Please design the check valves of a small diaphragm pump for crop spray: one inlet, one outlet, between two flat plastic plates that are held 1 mm apart.

From the centre, the inlet lies at x = +6 and the outlet at x = −6. The inlet port, 3.2 mm, is in the upper plate; below it is a free space 9 mm across. The outlet port, 3.4 mm, is in the lower plate; above it is a free space 9.5 mm across and 1.4 mm high. A raised rim round both leaves a room of 26.8 × 14.8 mm with round ends. The joint must not leak outward or between the ports.

The valves open and shut 50 times a second at 3 bar, and see 4.5 bar at cut-off. Pesticide and fertiliser pass through. 20,000 a year.

Both valves and the seal round them can be a single piece of rubber, which leaves nothing small to lose or fit the wrong way. It is fluororubber for the chemicals, compression moulded with its openings.

The sheet is 26 × 14 mm with round ends and 1.25 mm thick. In the 1 mm gap it is squeezed by a fifth. At least 2.4 mm of rubber surrounds each opening, and 2.9 mm separates them.

In each 9.1 mm opening a 5.2 mm disc hangs on a neck 2.5 mm wide. The disc overlaps its port by 0.9 to 1.0 mm all round. At 4.5 bar the 3.4 mm port loads it with 0.45 × 9.1 = 4 N, which the seat's edge supports.

Each flap is thicker than the gap, so it presses lightly on its seat at rest and shuts without waiting for back-flow. The two flaps are alike; the plates decide which way each opens.

The part in FreeCAD (millimetres):

```python
"""Valve sheet."""

import FreeCAD as App
import Part
from FreeCAD import Vector

SEAL_T = 1.25
PORT_X = 6
PORT_D = 3.4
FLAP_ROOM = 9.5
SHEET_W = 14


def slot(length, width):
    r = width / 2
    x = length / 2 - r
    return Part.Face(Part.Wire([
        Part.LineSegment(Vector(-x, -r, 0), Vector(x, -r, 0)).toShape(),
        Part.Arc(Vector(x, -r, 0), Vector(x + r, 0, 0), Vector(x, r, 0)).toShape(),
        Part.LineSegment(Vector(x, r, 0), Vector(-x, r, 0)).toShape(),
        Part.Arc(Vector(-x, r, 0), Vector(-x - r, 0, 0), Vector(-x, -r, 0)).toShape(),
    ]))


part = slot(2 * PORT_X + SHEET_W, SHEET_W).extrude(Vector(0, 0, SEAL_T))
for x in (-PORT_X, PORT_X):
    centre = Vector(x, 0, 0)
    part = part.cut(Part.makeCylinder(FLAP_ROOM / 2 - 0.2, SEAL_T, centre))
    flap = Part.makeCylinder(PORT_D / 2 + 0.9, SEAL_T, centre)
    neck = Part.makeBox(2.5, FLAP_ROOM / 2, SEAL_T, Vector(x - 2.5 / 2, 0, 0))
    part = part.multiFuse([flap, neck]).removeSplitter()

result = part
Part.show(result)
```
